A hinged lid shields the touch display and key switch on top of a robotic mower from sun and rain. It is opened by hand, up to 100°.

Datum: ground under the wheel axle's middle; y runs to the tail, z up, mm.
- Roof below: an arc of radius 152 about the axle (z 126), running out into a flat deck at z 211.
- Frame round the lid: opening 148 to 149 wide, with a 78 wide notch at the tail end, open to y 150. The notch keeps a floor 1.7 above the roof.
- Hinge: two 3 mm pins at y −56, z 271, held in the frame; free between x 59 and 74.5 on each side.
- Stop button: 42 across at y −17; must be reachable with the lid shut.
- Catch: a 6 × 3 magnet in the roof, face at (0, 124, 214.5), flush with the floor of a round pocket that is 10.5 across there.
- 3,000 a year, outdoors all year.

The lid lives in full sun, so I choose ASA, injection moulded. It follows the roof as a 3 mm shell whose underside floats 2 mm above it. Two small feet near the tail set that gap, so the shell doesn't rub.

The button must work with the lid shut, so the front is cut out in a U about 63 mm wide. That leaves some 10 mm all round a 42 mm button.

At the hinge, 6.4 mm knuckles with 3.2 mm holes turn on the 3 mm pins. They sit at the lid's front corners, either side of the cut-out.

The catch is a second magnet in a boss under the lid. It stops 0.5 mm short of the roof's magnet, so the feet and not the magnets take the closing blow. A tab at the tail fills the frame's notch and gives the fingers an edge. Eight slots, 2.3 to 2.4 mm wide, pass through it.

The model, in CadQuery:

```python
"""Display lid."""

import math
import cadquery as cq

DRAFT = 1
TUB_DRAFT = 0.6
MAGNET_SEAT = 6.1
SIDES = (1, -1)
AXLE_Z = 126
ROOF_R, DECK_Z = 152, 211
LID_PLAN = [(73, -50, 2), (73, 128, 18), (37, 135, 12), (29, 149, 6)]
LID_UNDER, LID_OVER, LID_PIN_Y, LID_PIN_D, KNUCKLE_X = 2, 5, -56, 3, 60
STOP_Y = -17
CATCH = (0, 124)
CATCH_Z = 214.5


def tan(degrees):
    return math.tan(math.radians(degrees))


def polar(r, degrees):
    return r * math.cos(math.radians(degrees)), r * math.sin(math.radians(degrees))


def both(half):
    return half + [(-p[0], *p[1:]) for p in reversed(half) if p[0]]


def oblong(x, y0, y1, r):
    return both([(x, y0, r), (x, y1, r)])


def corner_arcs(points, by=0.0, z=0.0):
    """Start, middle, end, centre and angle of each corner's arc, with the outline moved inward by so much."""
    spots = [cq.Vector(p[0], p[1], z) for p in points]
    turn = math.copysign(1, sum(a.cross(b).z for a, b in zip(spots, spots[1:] + spots[:1])))
    arcs = []
    for k, spot in enumerate(spots):
        into, away = (spot - spots[k - 1]).normalized(), (spots[(k + 1) % len(spots)] - spot).normalized()
        bend = math.atan2(into.cross(away).z, into.dot(away))
        left = cq.Vector(-into.y - away.y, into.x + away.x, 0).normalized()
        spot = spot + left * (turn * by / math.cos(bend / 2))
        r = points[k][2] if len(points[k]) > 2 else 0
        r = r and max(r - by * turn * math.copysign(1, bend), 0.3)
        reach, centre = r * abs(math.tan(bend / 2)), spot + left * math.copysign(r / math.cos(bend / 2), bend)
        arcs.append((spot - into * reach, centre - left * math.copysign(r, bend), spot + away * reach, centre, math.degrees(bend) * bool(r)))
    return arcs


def outline(points, by=0.0, z=0.0):
    """A face from corners (x, y, radius)."""
    arcs, edges = corner_arcs(points, by, z), []
    for arc, following in zip(arcs, arcs[1:] + arcs[:1]):
        if arc[4]:
            edges.append(cq.Edge.makeThreePointArc(*arc[:3]))
        if (arc[2] - following[0]).Length > 1e-6:
            edges.append(cq.Edge.makeLine(arc[2], following[0]))
    return cq.Face.makeFromWires(cq.Wire.assembleEdges(edges))


def tower(points, z0, z1, draft=DRAFT, by=0.0):
    """An outline at z0, extruded to z1 and narrowing by the draft; its walls are planes and cones."""
    far = by + abs(z1 - z0) * tan(draft)
    pairs = list(zip(corner_arcs(points, by, z0), corner_arcs(points, far, z1)))
    faces = [outline(points, by, z0), outline(points, far, z1)]
    for (a, b), (c, d) in zip(pairs, pairs[1:] + pairs[:1]):
        faces.append(cq.Face.makeFromWires(cq.Wire.makePolygon([a[2], c[0], d[0], b[2]], close=True)))
        if a[4]:
            section = cq.Wire.makePolygon([a[0], b[0], b[3], a[3]], close=True)
            wedge = cq.Solid.revolve(section, [], abs(a[4]), a[3], a[3] + cq.Vector(0, 0, a[4]))
            faces += [f for f in wedge.Faces() if f.geomType() == "CONE"]
    return cq.Solid.makeSolid(cq.Shell.makeShell(faces))


def along_x(points, x0, x1, by=0.0):
    """An outline in (y, z), extruded from x0 to x1."""
    face = outline(points, by).moved(cq.Location(cq.Plane.named("YZ", (x0, 0, 0))))
    return cq.Workplane(obj=cq.Solid.extrudeLinear(face, cq.Vector(x1 - x0, 0, 0)))


def boss(d, z0, z1, at):
    """A drafted boss from its root z0 to its tip z1, d across at the tip."""
    length = abs(z1 - z0)
    return cq.Solid.makeCone(
        d / 2 + length * tan(TUB_DRAFT), d / 2, length, cq.Vector(*at, z0), cq.Vector(0, 0, z1 - z0)
    )


def roof(by=0.0):
    """All that lies under the rear roof: an arc about the axle that runs out into the tail deck."""
    apex, nose = polar(ROOF_R / math.cos(math.radians(38.5)), 81.5), polar(ROOF_R / math.cos(math.radians(5)), 125)
    foot = (ROOF_R - (DECK_Z - AXLE_Z) * math.sin(math.radians(43))) / math.cos(math.radians(43))
    side = [(nose[0], 100), (nose[0], AXLE_Z + nose[1]), (apex[0], AXLE_Z + apex[1], ROOF_R), (foot, DECK_Z, 40), (230, DECK_Z), (230, 100)]
    return along_x(side, -200, 200, by)


LID_PIN_Z = AXLE_Z + math.sqrt((ROOF_R + (LID_UNDER + LID_OVER) / 2) ** 2 - LID_PIN_Y**2)


def lid_plan(by=0.0):
    return tower(both(LID_PLAN), 205, 290, TUB_DRAFT, by)


def hinge_hole(side, d, length):
    return cq.Solid.makeCylinder(
        d / 2, length, cq.Vector(side * KNUCKLE_X, LID_PIN_Y, LID_PIN_Z), cq.Vector(side, 0, 0)
    )


def rain_slots():
    return [tower([(x - 1.3, 137, 1), (x + 1.3, 137, 1), (x + 1.3, 146, 1), (x - 1.3, 146, 1)], 222, 212) for x in range(-21, 22, 6)]


lid = cq.Workplane(obj=lid_plan(-0.2))
for s in SIDES:
    lid = lid.union(
        tower([(s * KNUCKLE_X, LID_PIN_Y), (s * 72, LID_PIN_Y), (s * 72, -45), (s * KNUCKLE_X, -45)], 260, 290, TUB_DRAFT)
    )
lid = lid.intersect(roof(-LID_OVER).cut(roof(-LID_UNDER)))
lid = lid.cut(tower(oblong(32, -90, STOP_Y + 32, 31), 295, 260, 2))

for s in SIDES:
    lid = lid.union(hinge_hole(s, 6.4, 14.2))
for tool in [hinge_hole(s, LID_PIN_D + 0.2, 15) for s in SIDES] + rain_slots():
    lid = lid.cut(tool)

# feet
for s in SIDES:
    lid = lid.union(
        roof(-LID_UNDER - 1).cut(roof()).intersect(boss(3, DECK_Z + 7, DECK_Z - 4, (s * 30, 131)))
    )

lid = lid.union(roof(-LID_UNDER - 1).intersect(boss(9, CATCH_Z + 9, CATCH_Z + 0.5, CATCH)))
lid = lid.cut(cq.Workplane("XY", origin=(*CATCH, CATCH_Z)).circle(MAGNET_SEAT / 2).extrude(3.5))

result = lid
```
